Two of a pocket quadcopter's four propellers turn counter-clockwise seen from above, and this is that one: 400,000 a year, each to lift 8.4 g in hover and about 11 g at full throttle. It sits directly on a plain 0.8 mm steel motor shaft that ends 3.45 mm above the top of the motor's holder, our datum; the body leaves a clear radius of 22 mm round the shaft, and the carton leaves 10.5 mm of height above the datum. The motor gives 0.5 mN·m at 25,000 rpm and 1 mN·m when stalled, and blades will strike furniture.

Disc area saves power, so the blades reach 20 mm, inside the 22 mm limit. They are 7.6 mm wide at most, and their angle falls from about 30° at the root to 15° at the tip, as the blade's own speed rises.

PP bends in a strike where a stiffer plastic would snap. The blades are an even 0.7 mm thick, cambered, with rounded edges. At 25,000 rpm a 0.07 g blade pulls with 0.00007 x 0.0105 x 2,618² = 5 N, about 2.5 MPa at its root.

The shaft has no flat, so the press fit must drive the propeller. The bore is 0.75 mm, held between 0.71 and 0.77 mm, so even the largest is 0.03 mm tight. It grips over about 2.4 mm behind a countersunk lead-in. The hub is 3.2 mm across, ends 0.7 mm above the motor's holder and closes over the shaft in a rounded nose. It is injection moulded, gated at the hub's tip so that both blades fill alike.

CAD program (CadQuery, mm):

```python
"""Propeller CCW."""

import math
import cadquery as cq

SMALL_WALL = 1.05
POD_TOP = 23.5
SHAFT_D = 0.8
SHAFT_OUT = 4.5
MOTOR_Z = POD_TOP - SMALL_WALL
PROP_R, PROP_Z = 20.0, 27.1
BLADE = [(1.0, 1.1), (3, 2.1), (6, 3.2), (11, 3.8), (15.5, 3.2), (18.7, 1.8)]  # radius, half chord
TWIST = [(0.8, 30), (5, 27), (10, 22), (15, 18), (20.5, 15)]  # radius, blade angle: loads the motor to its greatest power
BLADE_T = 0.7  # thinnest wall that PP fills
BLADE_EDGE = 0.28
BLADE_BAND, CAMBER = 6.0, 0.8  # half width of the curved band that a blade is cut from, and its sag
HUB_D, HUB_BELOW, HUB_ABOVE, HUB_WAIST = 3.2, 2.9, 2.9, 1.1
HUB_BORE = 0.75  # the trade's bore for a 0.8 mm shaft


def tan(angle):
    return math.tan(math.radians(angle))


def blade_arc(angle, lift):
    """Three points of the blade's cambered section, across it and up."""
    rise = BLADE_BAND * tan(angle)
    return (-BLADE_BAND, lift - rise - CAMBER), (0, lift), (BLADE_BAND, lift + rise - CAMBER)


def blade_section(radius, angle):
    half = BLADE_T / 2 / math.cos(math.radians(angle))
    back, face = blade_arc(angle, half), blade_arc(angle, -half)
    return (
        cq.Workplane("YZ", origin=(radius, 0, 0))
        .moveTo(*back[0])
        .threePointArc(back[1], back[2])
        .lineTo(*face[2])
        .threePointArc(face[1], face[0])
        .close()
        .val()
    )


def make_propeller_ccw():
    """Lifts when it turns counter-clockwise, seen from above. Origin in the blades' plane."""
    outline = (
        cq.Workplane("XY")
        .spline([(r, -chord) for r, chord in BLADE] + [(PROP_R, 0)] + BLADE[::-1])
        .close()
        .extrude(BLADE_BAND)
        .mirror("XY", union=True)
    )
    blade = (
        cq.Workplane(obj=cq.Solid.makeLoft([blade_section(*station) for station in TWIST]))
        .intersect(outline)
        .edges()
        .filter(lambda edge: edge.Length() > PROP_R / 2)
        .fillet(BLADE_EDGE)
    )
    hub = (
        cq.Workplane("XZ")
        .moveTo(0, -HUB_BELOW)
        .lineTo(HUB_D / 2 - 0.2, -HUB_BELOW)
        .lineTo(HUB_D / 2, -HUB_WAIST - 0.3)
        .lineTo(HUB_D / 2, HUB_WAIST)
        .ellipseArc(HUB_D / 2, HUB_ABOVE - HUB_WAIST, 0, 90)
        .close()
        .revolve(360, (0, 0), (0, 1))
    )
    propeller = hub.union(blade).union(blade.rotate((0, 0, 0), (0, 0, 1), 180))
    # Press fit on the 0.8 mm shaft, with a lead-in
    return (
        propeller.faces("<Z")
        .workplane(origin=(0, 0, -HUB_BELOW))
        .cskHole(HUB_BORE, SHAFT_D + 0.4, 60, MOTOR_Z + SHAFT_OUT - PROP_Z + HUB_BELOW)
    )


result = make_propeller_ccw()
```
